In a cabinet's front panel, 2.5 mm thick, a mains circuit breaker shows through a cut-out of 39.2 x 48.6 mm (wide x high). This frame hides the raw edge and closes the gap round the breaker, so that nothing can be poked in beside it. Both are centred on the cut-out. The breaker's nose measures 35.6 x 45 mm, reaches 24 mm back, and has its face 1 mm in front of the panel's outer face. The breaker is fitted from behind, after the frame is in place, and its lever and keys must stay within reach. No screw may show. Since mains terminals lie close behind, the material must not feed a flame. It is used indoors at 5 to 40 °C, and 500 are needed each year.

A thin frame that snaps into sheet metal is a job for moulding, and the flame-retardant grade of ABS suits a place beside mains terminals.

The rim is 46 x 54.5 mm and 3 mm high, and covers the cut-out's edge by about 3 mm all round. A collar, about 1.3 mm thick, reaches 6 mm back through the panel. On its left and right sides are barbs 16 mm wide, which catch the panel's back by 0.5 mm. They spring in while the window is empty. Once the breaker is there, its nose leaves the collar only some 0.2 mm to bend inwards, less than the barbs' hold, so the frame can't be pulled out.

The window is narrowest, 36 x 45.4 mm, level with the breaker's face, which leaves a gap of 0.2 mm. From there it widens both ways, so the two halves of the mould meet at that line. Neither half can release the barbs, which stand out 0.8 mm from the collar behind the rim, so the mould also needs a slide on the left and one on the right. To the front it opens at 50°, which leaves the keys free.

The part in build123d (millimetres):

```python
"""Breaker bezel."""

import math
from build123d import *

PLAY = 0.2
GROOVE_PLAY = 0.3
END_T = 2.5
DRAFT = 0.5
CORNER_R = 0.6
ROOT_R = 0.4
BEZEL, BEZEL_WINDOW, BEZEL_H, BEZEL_SLOPE = (46, 54.5), (36, 45.4), 3, 50  # DIN 43880 front, two modules
BEZEL_COLLAR, BEZEL_REACH, BEZEL_BARB, BARB_W = 1.3, 6, 0.8, 16
BREAKER_PROUD = 1
FIT = 0.05
X = Vector(1, 0, 0)
Z = Vector(0, 0, 1)
CUT, SIDES = Mode.SUBTRACT, (-1, 1)


def outline(points, plane=Plane.XZ, rounded=()):
    with BuildSketch(plane) as sketch:
        with BuildLine():
            Polyline(*points, close=True)
        make_face()
        for point in rounded:
            fillet(sketch.vertices().sort_by_distance(point)[0], CORNER_R)
    return sketch.sketch


def stand(origin, z_dir, x_dir=None):
    return Plane(origin, x_dir=x_dir, z_dir=z_dir).location


def drafted(size, at, height, angle=DRAFT, radius=0):
    """A block that narrows downwards from its top, whose middle is given."""
    with BuildPart() as block:
        with BuildSketch() as top:
            Rectangle(*size)
            if radius:
                fillet(top.vertices(), radius)
        extrude(amount=height, taper=angle)
    return stand(at, -Z, X) * block.part


def inside_corners(part):
    """The sharp ones, which a moulding has rounded."""
    normals = {}
    for face in part.faces():
        for edge in face.edges():
            normals.setdefault(edge, []).append(face.normal_at(edge @ 0.5))
    return [edge for edge, (a, *others) in normals.items() for b in others if a.get_angle(b) > 30 and part.is_inside(edge @ 0.5 + (a - b) * 0.02)]


collar = [v + 2 * BEZEL_COLLAR for v in BEZEL_WINDOW]
with BuildPart() as bezel:
    with BuildSketch():
        RectangleRounded(*BEZEL, 1)
    extrude(amount=BEZEL_H, taper=3)
    add(drafted(collar, (0, 0, 0), BEZEL_REACH))
    for way, depth, slope in ((Z, BEZEL_H - BREAKER_PROUD, BEZEL_SLOPE), (-Z, BEZEL_REACH + BREAKER_PROUD, DRAFT)):
        mouth = [v + 2 * depth * math.tan(math.radians(slope)) for v in BEZEL_WINDOW]
        with Locations(stand((0, 0, BREAKER_PROUD), way, X)):  # the window narrows from both sides to the breaker's face
            add(drafted(mouth, (0, 0, depth), depth, slope), mode=CUT)
    for s in SIDES:  # barbs behind the panel
        root, crest, catch = s * (collar[0] / 2 - PLAY), s * (collar[0] / 2 + BEZEL_BARB), -END_T - GROOVE_PLAY
        extrude(outline([(root, catch), (crest, catch), (crest, catch - 0.6), (root, -BEZEL_REACH)]), BARB_W / 2, both=True)
    fillet([edge for edge in inside_corners(bezel.part) if abs(abs(edge.center().Y) - BARB_W / 2) > FIT], ROOT_R)

result = bezel.part
```
